Design the front right landing leg of a 49.5 kg spray drone. Datum: x aft and y outboard from the aircraft's centre, z up from the ground; mm.

- Top: it bolts against the underside of a flat frame plate at z 246. Three M5 bolts come down through the plate at (−295, 99), (−295, 77) and (−272, 77). Each needs a 15 mm washer and a nut, reached with a spanner.
- Bottom: it plugs into a rubber foot. The foot's socket is 19.2 along x by 27.2 along y, centred at (−314, 218), open at z 17 and closed at z 10. The foot is glued on.
- Load: landing at 1 m/s gives about 10 g on feet that grip, 1.2 kN upward, and 8 g on feet that slide, 970 N.
- Rain, mud and fertiliser; the material will be wet through.
- 500 a year.

The foot stands about 130 mm outboard of the bolts, so the leg is a bent cantilever. I mould it in PA6-GF30 as a channel open toward the aircraft. The open side lets a spanner reach the nuts and lets the mould part simply, with one slide from above for the flat top and its three holes, which lie square to the draw. The inside of the closed lower end falls 0.7° toward the open side, parallel to the end's outer face; sloped the other way, it would hold the core by 0.27 mm.

Walls are 4.2 mm. Nine cross ribs, mostly slanted, about 2 mm thick at the open side and 3 to 3.5 mm at the outer wall, keep the channel from twisting and folding.

On sliding feet, the flange levers about its bevelled outer edge, which runs from (−307, 106) to (−269, 120), 107 mm from the foot's centre: 970 N × 107 mm = 104 N m. The two inner bolts, 31 and 39 mm from that edge, then pull about 1.2 and 1.5 kN, and the outer one, at 11 mm, 0.4 kN. The bolted flange is therefore about 6 mm thick, and a gusset under it runs down to the first rib. The three holes are 8 mm, to take metal sleeves that keep the preload off the nylon.

The lower end narrows to a 19 × 27 mm tenon with a closed end. I estimate 87 MPa at touchdown against 100 to 110 MPa for wet nylon, so a drop test must confirm it.

The part in CadQuery (millimetres):

```python
"""Front right leg."""

import math
import cadquery as cq

ARM_Z = 272
PLATE_T, FRAME_GAP = 3, 46
GAP_Z = ARM_Z - FRAME_GAP / 2
LOWER_Z = GAP_Z - PLATE_T
LIMITER_D = 8
LARGE_WASHER = (15, 5.3, 1)  # M5, ISO 7093
LEG_WALL = 4.2
LEG_RIB = 2
LEG_EDGE = 5.5
LEG_DRAFT = 2
LEG_TENON = (19, 27, 10)  # long, wide, height of its end over the floor
FOOT_H = 17
FOOT_Y = 218
FOOT_OFFSET = 8
FOOT_X = (-306, 284)


def tenon_rows(x):
    return [(z, x - LEG_TENON[0] / 2, x + LEG_TENON[0] / 2, FOOT_Y - LEG_TENON[1] / 2, FOOT_Y + LEG_TENON[1] / 2, 6, 2) for z in (FOOT_H + 1, LEG_TENON[2] - 1)]


FRONT_LEG = [(LOWER_Z, -309, -236, 62, 120, 40, 14), (222, -310, -249, 86, 134, 34, 18), (164, -365, -316, 130, 186, 24, 16), (156, -368, -325, 135, 192, 14, 8), (146, -366, -335, 140, 196, 8, 4),
             (136, -363, -336, 145, 199, 7, 3), *tenon_rows(FOOT_X[0] - FOOT_OFFSET)]
FRONT_LEG_RIBS = [(220, 0), (201, -45), (184, -45), (166, -45), (150, 0), (122, 30), (96, -30), (70, 30), (44, -30)]  # height and slant
LEG_FLANGE, LEG_HEEL, LEG_GUSSET_X, FRONT_LEG_BOLTS = 6, 3.5, -261, [(-295, 99), (-295, 77), (-272, 77)]  # a gusset ties the flange to the outer wall and the first rib, and aft of it the flange is thin


def heading(angle):
    """A direction in the XZ plane."""
    return (math.cos(math.radians(angle)), 0, math.sin(math.radians(angle)))


def space_above(y, z, slope):
    """A block that covers all of the leg above a plane through y and z."""
    return cq.Workplane(cq.Plane((0, y, z), (1, 0, 0), (0, slope, 1))).rect(1000, 1000).extrude(300)


def leg_body(rows, wall=0):
    """A right leg as a solid through its rows; with wall, the channel in it, which is open inboard."""
    sections = []
    for k, (z, x0, x1, y0, y1, long, deep) in enumerate(rows):
        pairs = [(rows[i], rows[i + 1]) for i in (k - 1, k) if 0 <= i < len(rows) - 1]
        front, back, outer = (wall * sum(math.hypot(1, (b[i] - a[i]) / (b[0] - a[0])) for a, b in pairs) / len(pairs) for i in (1, 2, 4))
        x0, x1, y0, y1 = x0 + front, x1 - back, y0 - wall, y1 - outer
        lean = (y1 - y0) * math.tan(math.radians(LEG_DRAFT))
        points = [(x0, y0), (x1, y0), (x1 - lean, y1), (x0 + long - 0.3 * wall, y1), (x0 + lean, y1 - deep)]
        section = cq.Wire.makePolygon([cq.Vector(x, y, z) for x, y in points], close=True)
        corners = [v for v in section.Vertices() if v.Y > y0 + 1]
        sections.append(section.fillet2D(max(LEG_EDGE - wall, 1), corners))
    leg = cq.Workplane(obj=cq.Solid.makeLoft(sections, True))
    return leg.intersect(space_above(FOOT_Y, LEG_TENON[2] + wall, -0.012))  # both faces of the closed end fall toward the open side, as draft


def leg_ribs(rows, ribs, thickness):
    """Cross ribs in a leg's channel, thinner toward its open side."""
    solids = []
    for z, slant in ribs:
        upper, lower = next((a, b) for a, b in zip(rows, rows[1:]) if b[0] <= z <= a[0])
        x0, x1, y0, y1 = (b + (a - b) * (z - lower[0]) / (upper[0] - lower[0]) for a, b in zip(upper[1:5], lower[1:5]))
        plane = cq.Plane(((x0 + x1) / 2, y0 - 14, z), heading(slant), (0, 1, 0))
        solids.append(cq.Workplane(plane).rect(x1 - x0 + 30, thickness).extrude(y1 - y0 + 28, taper=-0.6))
    return solids


def front_leg_room():
    mouth, foot = FRONT_LEG[0][3] - LEG_WALL, FRONT_LEG_RIBS[0][0]
    gusset = (
        cq.Workplane(cq.Plane((LEG_GUSSET_X, mouth, (LOWER_Z + foot) / 2), (1, 0, 0), (0, 1, 0)))
        .rect(LEG_RIB, LOWER_Z - foot - 1)
        .extrude(FRONT_LEG[1][4] - mouth, taper=-0.6)
    )
    flange, heel = (space_above(FRONT_LEG_BOLTS[0][1] + LARGE_WASHER[0] / 2 - 2, LOWER_Z - thick, 0.01) for thick in (LEG_FLANGE, LEG_HEEL))
    slab = (
        cq.Workplane("XY", origin=(FRONT_LEG[1][1], -FOOT_Y, foot))
        .box(LEG_GUSSET_X - FRONT_LEG[1][1], 2 * FOOT_Y, LOWER_Z - foot, centered=False)
        .intersect(flange)
    )
    room = leg_body(FRONT_LEG, LEG_WALL).cut(heel).cut(slab)
    for rib in [*leg_ribs(FRONT_LEG, FRONT_LEG_RIBS, LEG_RIB), gusset]:
        room = room.cut(rib)
    return room


def make_front_leg():
    bolt_holes = (
        cq.Workplane("XY", origin=(0, 0, LOWER_Z))
        .pushPoints(FRONT_LEG_BOLTS)
        .circle(LIMITER_D / 2)
        .extrude(-(LEG_FLANGE + 0.5))
    )
    return leg_body(FRONT_LEG).cut(front_leg_room()).cut(bolt_holes)


result = make_front_leg()
```
